- The hollow shaft of a water cannon's swivel: water flows through it while the housing turns about it.
- Datum: the worm's plane, z = 0.
- Flange face at z −65, with a 71 mm bore 7.5 mm deep to centre and seal in. On it sits a ring with an M74 x 1.5 thread, up to z −43. Two opposite M5 screws in the ring, at z −58, must carry the torque.
- Bearings 75 x 95 x 10 from z −43 and from z 29.
- Worm wheel from z −8 to 29: bore 75, keyway 4 mm.
- Seal housing: bore 75 from z 40 to 55, with seals at z 43.1 and 50.9.
- Loads: 85 N m of torque; 8 bar; the cannon's recoil, which bends the shaft with up to 235 N m at z −43.
- Wet, greased inside; 200 a year.

Seals rub on this shaft in dirty water, so it is stainless 303, turned from tube and passivated.

The bore is 62 mm. Twelve seats round the thread, 2.5 mm deep, receive the ring's two screws, and 3.5 mm of wall stays under them. Twelve seats let the spindle lock within a fraction of a turn; one step moves the thread by 0.125 mm. At 85 N m each screw carries about 1.2 kN.

A 78.6 mm shoulder from z −33 to −8 locates the lower bearing on one side and the worm wheel on the other. The wheel's seat is 75.04 mm for a press fit, with a 25 mm key.

Above the upper bearing the shaft drops to 74.8 mm, a plain surface for the seals. At the flange a 7 mm nose carries an O-ring.

At the thread's relief the bending gives 235,000 / 15,800 = 15 MPa.

The part in FreeCAD (millimetres):

```python
"""Swivel spindle."""

import math
import FreeCAD as App
import Part
from FreeCAD import Vector

RUN = 0.06
TIGHT = 0.01
THROAT_R = 31
PORT_D = 74
NOSE_D, NOSE_L, NOSE_SEAL, NOSE_GROOVE = 71, 7, 3.5, (68, 2.7)
RING_T = 14
RING_H = 22
HOUSING_H = 49
WHEEL_FACE = 16


def polar(r, angle, at=(0, 0)):
    return at[0] + r * math.cos(math.radians(angle)), at[1] + r * math.sin(math.radians(angle))


RING_AT = -(HOUSING_H + 2 + RING_T)


def radial_bores(angles, r, z, d, depth):
    """Holes that enter a cylinder about z, toward its axis."""
    over = 1  # the tools stand proud of the cylinder
    return [Part.makeCylinder(d / 2, depth + over, Vector(*polar(r - depth, a), z), Vector(*polar(1, a), 0)) for a in angles]


def half(profile):
    """Half the section of a round piece, as (radius, z); a negative third number chamfers the corner."""
    corners = []
    for before, here, after in zip(profile[-1:] + profile[:-1], profile, profile[1:] + profile[:1]):
        p = Vector(0, *here[:2])
        if len(here) > 2:
            back = -here[2]
            a = (Vector(0, *before[:2]) - p).normalize()
            b = (Vector(0, *after[:2]) - p).normalize()
            corners += [p + a * back, p + b * back]
        else:
            corners.append(p)
    return Part.Face(Part.makePolygon(corners + corners[:1]))


def keyseat(d, width, z0, z1):
    """DIN 6885 seat on the +x side of a shaft."""
    x, r = d / 2 - KEY_SINK[width], width / 2
    low, high = z0 + r, z1 - r
    seat = Part.Wire([
        Part.LineSegment(Vector(x, r, low), Vector(x, r, high)).toShape(),
        Part.Arc(Vector(x, r, high), Vector(x, 0, z1), Vector(x, -r, high)).toShape(),
        Part.LineSegment(Vector(x, -r, high), Vector(x, -r, low)).toShape(),
        Part.Arc(Vector(x, -r, low), Vector(x, 0, z0), Vector(x, r, low)).toShape(),
    ])
    return Part.Face(seat).extrude(Vector(width, 0, 0))


KEY_SINK = {4: 2.5, 6: 3.5, 8: 4}


def nose(z, sign):
    """From a flange's face at z to the tip of its nose, with the O-ring's groove."""
    r, floor = NOSE_D / 2 - RUN, NOSE_GROOVE[0] / 2
    near, far = (z + sign * (NOSE_SEAL + s * NOSE_GROOVE[1] / 2) for s in (-1, 1))
    return [(r, z), (r, near), (floor, near), (floor, far), (r, far), (r, z + sign * NOSE_L, -0.5), (THROAT_R, z + sign * NOSE_L, -0.4)]


def male_port(z, length, sign=1):
    """A port thread that runs from its tip to a shoulder at z, with its relief."""
    return [(PORT_D / 2, z - sign * length, -1.2), (PORT_D / 2, z - sign * 3), (PORT_D / 2 - 1.2, z - sign * 3), (PORT_D / 2 - 1.2, z)]


SPINDLE_TOP, WHEEL_HUB = 54.5, 29
LOCK_DEEP = 2.5
SPINDLE_HOLES = radial_bores(range(15, 360, 30), PORT_D / 2, RING_AT + RING_T / 2, 5.1, LOCK_DEEP)
WHEEL_KEYSEAT = (75, 4, -3, 22)
SPINDLE = [*nose(RING_AT, -1)[::-1], *male_port(-43, RING_H), (37.5 + TIGHT / 2, -43, -0.4), (37.5 + TIGHT / 2, -33), (39.3, -33), (39.3, -WHEEL_FACE / 2), (37.5 + 2 * TIGHT, -WHEEL_FACE / 2), (37.5 + 2 * TIGHT, WHEEL_HUB - 2),
           (37.5 + TIGHT / 2, WHEEL_HUB - 1), (37.5 + TIGHT / 2, 39), (37.4, 40), (37.4, SPINDLE_TOP - 1.5), (36.7, SPINDLE_TOP), (THROAT_R, SPINDLE_TOP, -0.4)]

spindle = half(SPINDLE).revolve(Vector(0, 0, 0), Vector(0, 0, 1), 360)
spindle = spindle.cut(keyseat(*WHEEL_KEYSEAT))
spindle = spindle.cut(SPINDLE_HOLES)

result = spindle
Part.show(result)
```
